This part passes a spring's lift to a needle bar in front of a wall. Origin: lead screw axis, x right, y rearward.

The screw is 8 mm in diameter. A 10 mm spindle stands at x -32, y 0, inside a spring 15 mm outside and 12.6 inside, which pushes up on your part with 34 N at most. A separate plate lies loose on top, round both, and holds it down. Neither screw nor spindle may touch it. It rides on a rail carriage with its face at y -19 and M3 threads, 3.5 deep, at x 24 and 44 at one height.

The bar hangs on a 2 mm rod with a 4 mm head at x 3, y -44. You reach it through a vertical slot, x 0 to 6, ending at y -48.5. Its lower edge (y -38 to -32) stops you while the plate pushes with 120 N. 100 a year.

One flat piece can reach all four neighbours, so I mill it from 10 mm of 6061: the outline and the vertical holes in one set-up, then the carriage's screw holes in a jig.

The boss is 28 mm wide with round ends and spans screw and spindle. Its holes are 10 mm round the 8 mm screw and 11 mm round the 10 mm spindle, so both run free, and the spring still has metal under its whole coil. A 9 mm thick arm lies on the carriage and takes two M3 x 12 screws, which enter 3 mm.

The finger is 5 mm wide, 0.5 mm clear on each side of the slot, and ends at y -47.5. The rod passes through a 2.5 mm hole and hangs by its head, so the finger can lift it but not push it down. At the bottom stop, 120 N less the spring's 34 N acts up to 19 mm from the arm: 1,630 N mm / 83 mm³ = 20 MPa.

The part in CadQuery (millimetres):

```python
"""Yoke. The origin lies 10 to the right of the lead screw's axis and 40 in front of it, at half the yoke's height."""

import cadquery as cq

CLEAR = {2: 2.2, 3: 3.4, 4: 4.5, 5: 5.5}
MGN12H = dict(rail=(12, 8), pitch=25, block=(27, 45.4, 13), skirt=3, holes=(20, 20), thread=3.5)
MILL_R = 3.2
SIDES = (-1, 1)
SHEET = 2
LOCK_X = -7
ROD_D = 2
ROD_Y = -4
BACK_PLATE = 6
BACK_Y = SHEET + BACK_PLATE
YOKE_H = 10
YOKE_Y = BACK_Y + MGN12H["block"][2]
YOKE_W = 9
YOKE_BOSS = 14
FINGER, FINGER_TIP, ROD_HOLE = 5, -7.5, ROD_D + 0.5
YOKE_RAIL_X = 24
YOKE_HOLE_XS = [YOKE_RAIL_X + s * MGN12H["holes"][0] / 2 for s in SIDES]
LIFT_X = -10
LIFT_Y = 40
LIFT_SCREW_WAY = 10
SPRING_X = LIFT_X - 32
SPINDLE_D = 10
SPINDLE_WAY = SPINDLE_D + 1


def nut_plan():
    """Spans the lead screw and the spring's spindle."""
    return (
        cq.Workplane("XY")
        .pushPoints([((LIFT_X + SPRING_X) / 2, LIFT_Y)])
        .slot2D(LIFT_X - SPRING_X + 2 * YOKE_BOSS, 2 * YOKE_BOSS)
    )


left, right, arm_end = LOCK_X - FINGER / 2, LOCK_X + FINGER / 2, YOKE_HOLE_XS[1] + 5
boss = (SPRING_X, LIFT_X + YOKE_BOSS)
outline = [
    (left, FINGER_TIP),
    (right, FINGER_TIP),
    (right, YOKE_Y),
    (arm_end, YOKE_Y),
    (arm_end, YOKE_Y + YOKE_W),
    (boss[1], YOKE_Y + YOKE_W),
    (boss[1], LIFT_Y),
    (boss[0], LIFT_Y),
    (boss[0], LIFT_Y - YOKE_BOSS),
    (left, LIFT_Y - YOKE_BOSS),
]
yoke = (
    cq.Workplane("XY")
    .polyline(outline)
    .close()
    .extrude(YOKE_H / 2, both=True)
    .edges("|Z")
    .filter(lambda e: boss[0] + 1 < e.Center().x < boss[1] + 1 and 0 < e.Center().y < LIFT_Y - 1)
    .fillet(MILL_R)
    .union(nut_plan().extrude(YOKE_H / 2, both=True))
)

yoke = yoke.copyWorkplane(cq.Workplane("XY", origin=(0, 0, YOKE_H / 2)))
for x, y, d in ((LIFT_X, LIFT_Y, LIFT_SCREW_WAY), (SPRING_X, LIFT_Y, SPINDLE_WAY), (LOCK_X, ROD_Y, ROD_HOLE)):
    yoke = yoke.pushPoints([(x, y)]).hole(d, YOKE_H)

yoke = (
    yoke.copyWorkplane(cq.Workplane("XZ", origin=(0, YOKE_Y, 0)))
    .pushPoints([(x, 0) for x in YOKE_HOLE_XS])
    .hole(CLEAR[3], YOKE_W)
)

result = yoke
```
